A rib only 1.3 mm thick gives too narrow a seam for gluing on the back of a bowed instrument, and this piece widens that seam along the whole treble side. It lies against the rib's inner face between the two end blocks, 495 mm along the curve, where the rib's tightest inside radius is 57 mm and the waist curves the other way at about 92 mm. The back's inner face is flat from the tail to about 64 mm from the neck joint, then rises 9.5 degrees toward the neck through a bend of 80 mm radius. The seam must stay closed at 35 to 65 % humidity under a steady string pull of about 600 N on the body; 12 are needed a year.

A strip of maple, 2 mm thick, takes the seam from 1.3 to 3.3 mm wide. It is bent hot over a form. At the tightest curve the fibres stretch by about 1 / 56 = 1.8 %; a strip twice as thick would double that, for a seam that needs no more width.

It stands 7 mm high, which makes its joint with the rib more than three times as wide as its own joint with the back.

A straight strip would leave the back where it rises toward the neck. So the strip is bent from taller stock, and both long edges are then routed to the back's profile. The height stays 7 mm, measured square to the back, through the bend and up the slope. The ends are cut square to butt against the blocks.

The model, in CadQuery:

```python
"""Treble lining."""

import math
from itertools import accumulate
import cadquery as cq

BODY_L = 408
BODY_H = 56
TOP_T = 3
BACK_T = 2.5
RIB_T = 1.3
RIB_TOP = BODY_H - TOP_T
OUTLINE = [(17, 110, 40), (2.5, 86, 68), (2.5, 250, 14), (10, 91, -54), (10, 280, 8), (2.5, 58, 81), (2.5, 105, -21)]
FOLD_X, FOLD_ANGLE, FOLD_R = 64, 9.5, 80
LINING_T, LINING_H = 2, 7
NECK_BLOCK_RUN = 15
TAIL_BLOCK_RUN = 24


def tan(angle): return math.tan(math.radians(angle))


def pos(x, y):
    return cq.Location((x, y, 0))


def turned(angle):
    return cq.Location((0, 0, 0), (0, 0, 1), angle)


def walk(stretches, s):
    """The place s along flats and bends from the middle of the tail; its y points into the body."""
    place = pos(BODY_L, 0) * turned(90)
    for length, turn in stretches:
        part = max(min(s, length), 0)
        if turn:
            radius = length / math.radians(turn)
            place = place * pos(0, radius) * turned(turn * part / length) * pos(0, -radius)
        else:
            place = place * pos(part, 0)
        s -= length
    return place


STRETCHES = [s for flat, radius, turn in OUTLINE for s in ((flat, 0), (radius * math.radians(abs(turn)), turn))]
SHOULDER = cq.Plane(walk(STRETCHES, math.inf))
STRETCHES.append((-SHOULDER.origin.x / SHOULDER.xDir.x, 0))
STATIONS = [0, *accumulate(length for length, _ in STRETCHES)]
RIB_L = STATIONS[-1]
LINING_RUN = (TAIL_BLOCK_RUN, RIB_L - NECK_BLOCK_RUN)


def along(s, inset=0):
    return (walk(STRETCHES, s) * pos(0, inset)).toTuple()[0][:2]


def rim(profile, inset, spans):
    """Lines and arcs that run inset from the treble outline."""
    for a, b, turn in spans:
        if turn:
            profile = profile.threePointArc(along((a + b) / 2, inset), along(b, inset))
        else:
            profile = profile.lineTo(*along(b, inset))
    return profile


def band(inset, thick, start=0, end=RIB_L):
    spans = [(max(a, start), min(b, end), turn) for a, b, (_, turn) in zip(STATIONS, STATIONS[1:], STRETCHES)]
    spans = [(a, b, turn) for a, b, turn in spans if b > a]
    profile = rim(cq.Workplane("XY").moveTo(*along(start, inset)), inset, spans)
    profile = profile.lineTo(*along(end, inset + thick))
    return rim(profile, inset + thick, [(b, a, turn) for a, b, turn in reversed(spans)]).close()


def under_back(lift):
    """All that lies under a face so far above the outside of the back."""
    fold = FOLD_X + lift * tan(FOLD_ANGLE / 2)
    run = (FOLD_R + BACK_T - lift) * tan(FOLD_ANGLE / 2)  # from the fold's corner to the ends of its arc
    slope = math.radians(FOLD_ANGLE)
    return (
        cq.Workplane("XZ")
        .moveTo(-40, -5)
        .lineTo(BODY_L + 10, -5)
        .lineTo(BODY_L + 10, lift)
        .lineTo(fold + run, lift)
        .tangentArcPoint((fold - run * math.cos(slope), lift + run * math.sin(slope)), relative=False)
        .lineTo(-40, lift + (fold + 40) * tan(FOLD_ANGLE))
        .close()
        .extrude(BODY_L / 2, both=True)
    )


result = (
    band(RIB_T, LINING_T, *LINING_RUN)
    .extrude(RIB_TOP)
    .intersect(under_back(BACK_T + LINING_H))
    .cut(under_back(BACK_T))
)
```
